- Closes the outer side of a belt conveyor's drive end, carries the outer bearing and holds a pallet stop.
- Datum: drive shaft axis and belt mid-plane; x towards the conveyor, y outward, z up.
- Drive housing: x ±57.5, z -39 to 43; meets the cover at y 13.5; M5 threads at (x -45, z ±31) and (45, -31).
- Bearing 32 x 9 at y 14.5 to 23.5. The shaft, a 10 mm hexagon, ends at y 30.5. Roller pins, 4 mm, reach y 20 at (46.5, 33.5) and (37.5, 11.5).
- Stop bracket: seats at y 31, M5 screws at (±17, -16) and (±17, 25). Its foot, 62 mm wide, covers the shaft's end. It brings 420 N towards -x at y -6, z 64.
- Cable carrier's bracket: hangs at z -39, M4 screws at x ±22, y 23.
- Pallets run on z 45 and come to rest at x 57. The conveyor's side guide, y 13.5 to 20 and z 43 to 52, ends at x 58.1 and needs a stop there.
- Yearly need: 200.

One thick plate can do all these jobs. It is milled and bored from 6061, 17.5 mm thick. It rises to z 52, 7 mm above the belt, to keep the conveyor's side guide from sliding out endways. It hardly guides the pallets itself: they stop at x 57, only 0.5 mm past its edge.

The bearing sits in a 32 mm seat 10.2 mm deep, with a 28 mm bore behind it that runs right through for the shaft; the stop bracket's foot closes it. The pin holes are 4.02 mm, a sliding fit, so that the cover comes off over the pins.

The stop's 420 N acts 59.5 mm above the middle of its four screws and 37 mm inside the seat. The worst screw sees about 320 N in shear and 230 N in tension. The M5 threads are 12.5 mm deep, and nearly 5 mm of metal remains between them and the bearing seat.

Three counterbored M5 screws hold the cover; two M4 threads underneath take the carrier's bracket.

The model, in FreeCAD:

```python
"""Rear housing cover."""

import math
import FreeCAD as App
import Part
from FreeCAD import Vector

REAR = Vector(0, 1, 0)
FRONT = Vector(0, -1, 0)
UP = Vector(0, 0, 1)
DOWN = Vector(0, 0, -1)
SIDES = (-1, 1)
PITCH = {3: 0.5, 4: 0.7, 5: 0.8, 6: 1, 8: 1.25, 10: 1.5, 12: 1.75}
CLEAR = {3: 3.4, 4: 4.5, 5: 5.5, 6: 6.6, 10: 11}
COUNTERBORE = {4: 8, 5: 10, 6: 11}
DRILL_POINT = 140
LEAD_IN = 0.5
LIGHT_PRESS = 0.02
BEARING_D = 32
BEARING_W = 9
BEARING_SHOULDER = 28
BEAM_X, BEAM_Z, BEAM_W, BEAM_H = 57.5, -25, 40, 68
CHANNEL_W = 27
SIDE_GUIDE_H = 9
DRIVE_BEARING_Y = 14.5
END_PLAY = 0.2
DRIVE_HUB_END = DRIVE_BEARING_Y + BEARING_W
ROLLER_D = 19
AXLE_D = 4
AXLE_DEPTH = 7
ROLLER_Z = BEAM_Z + BEAM_H - ROLLER_D / 2
ROLLERS = {"nose": (46.5, ROLLER_Z), "snub": (37.5, 11.5)}
HOUSING_Y = 31
HOUSING_Z = (-39, BEAM_Z + BEAM_H)
HOUSING_BEVEL = 15
HOUSING_TOP = HOUSING_Z[1] + SIDE_GUIDE_H
HOUSING_SCREWS = [(-45, -31), (45, -31), (-45, 31)]
REAR_COVER_SINK = 10
STOP_SCREWS = [(s * 17, z) for s in SIDES for z in (-16, 25)]
TOW_SCREW_X, TOW_SCREW_Y = 22, 23


def drill(point, way, d, depth, blind=False):
    """A hole that starts at `point`, in a face that looks along `way`."""
    hole = Part.makeCylinder(d / 2, depth, point, -way)
    if blind:
        tip = d / 2 / math.tan(math.radians(DRILL_POINT / 2))
        hole = hole.fuse(Part.makeCone(d / 2, 0, tip, point - way * depth, -way))
    return hole


def tap(point, way, size, depth):
    """A blind thread, drilled three pitches deeper."""
    core = drill(point, way, size - PITCH[size], depth + 3 * PITCH[size], blind=True)
    return core.fuse(drill(point, way, size, depth))


def counterbore(point, way, size, depth, sink):
    return drill(point, way, CLEAR[size], depth).fuse(drill(point, way, COUNTERBORE[size], sink))


def ream(point, way, d, depth):
    """A blind pin hole."""
    return drill(point, way, round(d) - 0.2, depth + 1, blind=True).fuse(drill(point, way, d, depth))


def seat(point, way, d, depth):
    """A bore with a lead-in."""
    lead_in = Part.makeCone(d / 2 + LEAD_IN, d / 2, LEAD_IN, point, -way)
    return drill(point, way, d, depth).fuse(lead_in)


def housing_bores(pin_hole):
    """Bearing seat and roller pin holes in the wall beside the belt."""
    y = CHANNEL_W / 2
    centre = Vector(0, y, 0)
    bores = [
        drill(centre, FRONT, BEARING_SHOULDER, HOUSING_Y),
        seat(centre, FRONT, BEARING_D, DRIVE_HUB_END + END_PLAY - CHANNEL_W / 2),
    ]
    for x, z in ROLLERS.values():
        bores.append(ream(Vector(x, y, z), FRONT, pin_hole, AXLE_DEPTH))
    return bores


half = [(BEAM_X, CHANNEL_W / 2), (BEAM_X, BEAM_W / 2), (BEAM_X - HOUSING_BEVEL, HOUSING_Y)]
plan = half + [(-x, y) for x, y in reversed(half)]
points = [Vector(x, y, HOUSING_Z[0]) for x, y in plan]
profile = Part.Face(Part.makePolygon(points + points[:1]))
cover = profile.extrude(UP * (HOUSING_TOP - HOUSING_Z[0]))

holes = housing_bores(AXLE_D + LIGHT_PRESS)
for x, z in STOP_SCREWS:
    holes.append(tap(Vector(x, HOUSING_Y, z), REAR, 5, 12.5))
for x, z in HOUSING_SCREWS:
    holes.append(counterbore(Vector(x, HOUSING_Y, z), REAR, 5, HOUSING_Y, REAR_COVER_SINK))
for s in SIDES:
    holes.append(tap(Vector(s * TOW_SCREW_X, TOW_SCREW_Y, HOUSING_Z[0]), DOWN, 4, 10))

for hole in holes:
    cover = cover.cut(hole)

result = cover.removeSplitter()
Part.show(result)
```
